In a small servo's train this gear takes the motor's speed down and passes it on. It runs free on a fixed pin.

Heights from the underside of its larger toothing:

- Pin: 1.5 mm, ground. A fixed pad lies 0.1 mm below; the next gear on the pin begins at 3.7 mm.
- Driven by a 9-tooth pinion, module 0.3, shift +0.5, tips 3.55 mm, reaching from -0.55 to 1.35 mm. Reduction 5.67:1.
- Drives a 49-tooth wheel, module 0.3, shift -0.4, tips 15.05 mm, from 1.5 to 3.2 mm. Reduction 4.45:1.
- Both mates stand on one axis, 9 mm from the pin; 20 degree teeth.
- 17 mN m at stall, 1,640 rpm in use, greased, up to 60 °C.
- Yearly need: 100,000.

At 1,640 rpm on a steel pin, low friction counts most, and the tooth load is only about 10 N. Acetal suits both, but not a stall at 60 °C, so the gear is of unfilled PEEK, which in grease also runs well on ground steel. PEEK costs many times as much by weight, but the gear weighs only 0.25 g. The mould is cut for PEEK's shrinkage and run at about 180 °C. It is moulded with both sets of teeth in one half of the mould, so they run true to each other, and the bore is reamed to 1.53 mm.

The ratios give 51 and 11 teeth. The wheel is 1.0 mm thick, which leaves 0.5 mm under the driven wheel. The pinion has a +0.4 shift against undercut and runs on to 3.65 mm, past its mate's face.

PEEK grows when warm, though less than half as much as acetal: about 0.015 mm on the wheel's radius at 60 °C, which takes up 0.011 mm of backlash. The wheel's teeth are thinned by a quarter of a module, or 0.075 mm, and the pinion's by 0.15 of a module; what the growth leaves is for scatter in the centres and the mouldings. At stall I estimate 63 MPa at the pinion's roots. At 60 °C acetal yields at about 50, so a hot stall would load it a quarter past yield. Unfilled PEEK yields at about 80 at that heat, 1.27 times the load. The 63 is an estimate, so a stall test has to confirm it, both at room temperature and at 60 °C.

The model, in build123d:

```python
"""First gear, moulded in unfilled PEEK: acetal would yield at the pinion's roots in a hot stall."""

from collections import namedtuple
from math import acos, atan2, cos, degrees, hypot, pi, radians, sin, tan
from build123d import *

LEAD_IN = 0.3
SLIP = 0.05  # gap between faces that only locate
STACK_GAP = 0.5  # between faces of gears on different axes; half of it is left when they float toward each other
Stage = namedtuple("Stage", "module centres teeth shifts tips thinning root_room")
MOTOR_MESH = Stage(0.3, 9, (9, 51), (0.5, -0.5), (3.55, 15.55), (0.03, 0.25), (0.35, 0.35))
FIRST_MESH = Stage(0.3, 9, (11, 49), (0.4, -0.4), (4.07, 15.05), (0.15, 0.05), (0.4, 0.25))
PINION, WHEEL = 0, 1
PRESSURE_ANGLE = 20
BOARD_T = 0.8
Z_BOARD = 2.3
MOTOR_L = 16
MOTOR_GAP = 0.1  # between the board and the motor
Z_BOARD_TOP = Z_BOARD + BOARD_T
Z_MOTOR = Z_BOARD_TOP + MOTOR_GAP + MOTOR_L  # the motor's face, and the deck's underside
DECK_T = 1.0
Z_DECK = Z_MOTOR + DECK_T
PIN_D = 1.5
GEAR_BORE = PIN_D + 0.03  # reamed, since the pins are bought ground
FIRST_FACE = 1.0
SECOND_FACE = 1.7
Z_FIRST = Z_DECK + 0.3
Z_SECOND = Z_FIRST + FIRST_FACE + STACK_GAP
Z_THIRD = Z_SECOND + SECOND_FACE + STACK_GAP
FIRST_H = Z_THIRD - SLIP - Z_FIRST
UP = (Align.CENTER, Align.CENTER, Align.MIN)


def level(z):
    return Plane.XY.offset(z)


def polar(radius, angle):
    return radius * cos(angle), radius * sin(angle)


def teeth(z, mesh, gear):
    """The outline of a stage's pinion or wheel at height z: involute flanks, fully round roots, and a tooth on +X."""
    module, count, alpha = mesh.module, mesh.teeth[gear], radians(PRESSURE_ANGLE)
    pitch, step = module * count / 2, 2 * pi / count
    base, tip, root = pitch * cos(alpha), mesh.tips[gear] / 2, mesh.centres - mesh.tips[1 - gear] / 2 - mesh.root_room[gear] * module
    thickness = module * (pi / 2 + 2 * mesh.shifts[gear] * tan(alpha) - mesh.thinning[gear])

    def roll(radius):
        return tan(acos(min(base / radius, 1)))

    def half_tooth(radius):
        return thickness / (2 * pitch) + tan(alpha) - alpha - roll(radius) + atan2(roll(radius), 1)

    round_r = 0
    for _ in range(10):  # the round grows until it touches both flanks
        round_r = base * (step / 2 - half_tooth(root + round_r))
    start = max(roll(root + round_r) - round_r / base, 0)
    radii = [base * hypot(1, start + (roll(tip) - start) * k / 6) for k in range(7)]
    rising = [polar(r, -half_tooth(r)) for r in radii]
    falling = [polar(r, half_tooth(r)) for r in reversed(radii)]
    with BuildLine() as tooth:
        Spline(*rising)
        ThreePointArc(rising[-1], (tip, 0), falling[0])
        Spline(*falling)
        ThreePointArc(falling[-1], polar(root, step / 2), polar(radii[0], step - half_tooth(radii[0])))
    with BuildSketch(level(z)) as sketch:
        add(Face(Wire([edge.rotate(Axis.Z, degrees(k * step)) for k in range(count) for edge in tooth.edges()])))
    return sketch.sketch


def pinion(z, mesh):
    return teeth(z, mesh, PINION)


def wheel(z, mesh):
    return teeth(z, mesh, WHEEL)


with BuildPart() as part:
    extrude(wheel(0, MOTOR_MESH), FIRST_FACE)
    extrude(pinion(FIRST_FACE, FIRST_MESH), FIRST_H - FIRST_FACE)
    Hole(GEAR_BORE / 2)
    Cone(GEAR_BORE / 2 + LEAD_IN, GEAR_BORE / 2, LEAD_IN, align=UP, mode=Mode.SUBTRACT)

result = part.part
```
